Three pairs of live copper blades in a 12 kV load-break switch must swing together through 38° while their phases stay insulated from each other for 75 kV impulse, and this part couples them. The poles stand 185 mm apart; from the middle of each pair's 6 mm gap, the outer faces of the blades lie 11 mm to the left and 8 mm to the right, the blades have 12.1 mm bores, and a 5 mm thick drive link with a 12.2 mm bore turns in the gap. If one pole jams at its contact as the switch closes, its link can load the part with an estimated 3.1 kN from a 250 N pull on the handle, still to be tested; 80 are needed a year.

Any metal rod through all three poles would short the phases, so this is a pultruded glass-fibre rod, bought as round stock and sawn to length. Between neighbouring pairs 185 - 11 - 8 = 166 mm of it lies bare as insulation.

I use one rod where three short pins would also hold the links. One shaft drives all three links, so a sticking pole moves with the other two either way; but the single rod is glued into six blades, and stays in place even if the glue in one pair lets go. At 12 mm it slides into the blades' bores, where it is glued against creeping out, and leaves the links 0.2 mm of play to turn. A link pulls between two blades, so the rod is in double shear: 3100 / (2 x 113) = 14 MPa.

The outermost blade faces are 370 + 11 + 8 = 389 mm apart. A length of 400 mm stands out 4 mm at one end and 7 mm at the other, so both outer blades bear over their full thickness.

The model, in OpenSCAD:

```openscad
// Blade tie.

$fn = 96;

POLE_PITCH = 185;
TIE_D = 12;
TIE_L = 2 * POLE_PITCH + 30;

rotate([0, 90, 0])
    cylinder(d = TIE_D, h = TIE_L, center = true);
```
